When rubble lifts the lower run of a robot's chain track, something must catch the chain before its rivets strike the frame. Heights are from the floor, lengths from the vertical line through two M5 fixing screws at 31.4 and 55.4 mm. The chain's rollers, 8.5 mm thick, top out at 21.2 mm between link plates 7.75 mm apart, which reach 22.8 mm. The rivets lie beside the chain at up to 12 mm, under a frame block whose underside is at 24.4 mm. That block's face is 10 mm to one side of the chain's middle plane. In that plane a road roller begins 41 mm ahead and the tail wheel's teeth end 75 mm behind. Each screw carries a spacer, 10 mm across and 7 mm long, against the block, and a 10 mm washer under its head. The chain runs both ways at 0.36 m/s and may press up with 350 N. Two a year.

The chain should be caught on its rollers, which can turn, and not on its plates. That calls for a strip narrower than 7.75 mm: 6 mm acetal sheet, with 0.9 mm free on each side. Acetal slides dry on steel, and a laser cuts the whole outline.

The underside is at 22.5 mm, so a chain lying normally runs 1.3 mm clear. Once lifted onto the skid, its rivets are still 11 mm below the frame block. The flat is about 33 mm long. Because the chain runs both ways, each end has a rounded lead-in, rising at 28° behind and 30° ahead.

Two 5.5 mm holes take the fixing screws. Below the lower one 6 mm of acetal remains, but only 2.3 mm of it may wear away. The link plates stand 1.65 mm above the rollers, at 24.15 mm on a new skid, and would then strike the lower screw's spacer and washer, which reach down to 26.4 mm. The skid is therefore replaced once 2 mm has worn off.

The model, in FreeCAD:

```python
"""Track skid, drawn from the side: x runs forward, with the screws at x = 158, and y is the height above the floor."""

import math

import FreeCAD as App
import Part
from FreeCAD import Vector

CLEAR = {2: 2.4, 3: 3.4, 4: 4.5, 5: 5.5, 6: 6.6, 8: 9, 10: 10.2}  # clearance holes
SIDES = (1, -1)  # upper, lower screw
PITCH = 12.7
TAB_RISE = 8.9
SHOE_WALL = 2
PAD_T = 6
IDLER_TEETH = 13
IDLER_R = PITCH / 2 / math.sin(math.pi / IDLER_TEETH)
AXLE_Z = IDLER_R + TAB_RISE + SHOE_WALL + PAD_T
TENSION_Y = 158
TENSION_SPAN = 24
GUIDE_T = 6
SKID_Z = 22.5
SKID_OUTLINE = [(118, 33), (138, SKID_Z), (174, SKID_Z), (192, 33), (167, 63), (149, 63)]
TENSION_HOLES = [(TENSION_Y, AXLE_Z + side * TENSION_SPAN / 2) for side in SIDES]


def rounded(corners, radius, height):
    points = [Vector(x, y, 0) for x, y in corners]
    outline = Part.Face(Part.makePolygon(points + points[:1]))
    plate = outline.extrude(Vector(0, 0, height))
    upright = [e for e in plate.Edges if abs(e.CenterOfMass.z - height / 2) < 1e-6]
    return plate.makeFillet(radius, upright)


def holes(points, d, height):
    return [Part.makeCylinder(d / 2, height + 2, Vector(x, y, -1)) for x, y in points]


def make_track_skid():
    skid = rounded(SKID_OUTLINE, 5, GUIDE_T)
    return skid.cut(holes(TENSION_HOLES, CLEAR[5], GUIDE_T))


result = make_track_skid()
Part.show(result)
```
